Water spilt at a robot's filler runs into a drip tray, and must not slip down between the tray's front and the upright steel wall before it, because a battery lies below. The wall is flat for 165 mm to each side of the middle and has openings that end at z 350; the tray is 328 mm wide with 19 mm corners, its rim is at z 361.9, and its front stands 3.3 mm from the wall at the rim and 3.5 mm ten millimetres lower. The tray is lowered the last 18 mm along the wall and comes out again whenever the battery is changed; 2,000 seals a year.

The gap is small, slightly tapered and opened again in service, which suits a strip of soft closed-cell foam stuck to the wall; open cells would soak the water up and pass it on. At 5 mm thick it is squeezed by about a third, to 3.3 or 3.5. That closes the gap over the taper and still lets the tray slide down past it.

The strip is 10 mm tall. Set with its top at the tray's rim, it reaches down to z 351.9, just above the openings in the wall.

A straight strip as long as the tray, 328, would miss its task at both ends. Over about the last 11 mm the tray's corners have curved away from it, and water that runs along the strip could drop through a gap that grows from 5 to 22 mm. The strip therefore runs the full 335.4 between the wall's side flanges, which stand 167.7 from the middle, and its ends fill the corners and reach back along the flanges, to 22 from the wall. Inside, they are hollowed to a radius of 17.3, so that the tray's 19 mm corners squeeze them by 1.7. Outside, a radius of 2.3 follows the wall's bends.

The steel hatch over the battery is lifted out past these ends, and its front corners would run 5.5 into them and tear them off. The hatch's designer is therefore asked to cut those two corners off at 45 degrees, 19 along each edge, which clears the foam by 0.7.

The seal is one piece, cut by water jet from 10 mm sheet, whose thickness becomes its height. A steel-rule die would squash so narrow a strip as it cuts, and leave its faces hollow. The back is a cut face, without the sheet's own adhesive, so contact adhesive holds it to the wall and the flanges.

The model, in CadQuery:

```python
"""Tray seal. Foam that shuts the gap between the drip tray and the steel wall before it.

Drawn lying flat about its own middle: x runs along the wall, y up it, and z out from it, with the glued face on z = 0.
"""

import cadquery as cq

HATCH_W = 328
TRAY_SEAL_T = 5                                    # the drip tray squeezes it by a third
SEAL_H, FLANK = 10, 22                             # its height, and how far its ends reach out from the wall
TRAY_R, SQUEEZE = 19, 1.7                          # the tray's corners, and how far they press into the foam
WALL_W, BEND_R = 335.4, 2.3                        # between the wall's side flanges, and the bends that lead into them

seal = (
    cq.Workplane("XY")
    .box(WALL_W, SEAL_H, FLANK, centered=(True, True, False))
    .edges("|Y")
    .fillet(BEND_R)
)

# Room for the tray, which is as wide as the hatch: the ends that are left fill the corners round it.
tray = (
    cq.Workplane("XY", origin=(0, 0, TRAY_SEAL_T))
    .box(HATCH_W - 2 * SQUEEZE, 2 * SEAL_H, 60, centered=(True, True, False))
    .edges("|Y")
    .fillet(TRAY_R - SQUEEZE)
)

result = seal.cut(tray)
```
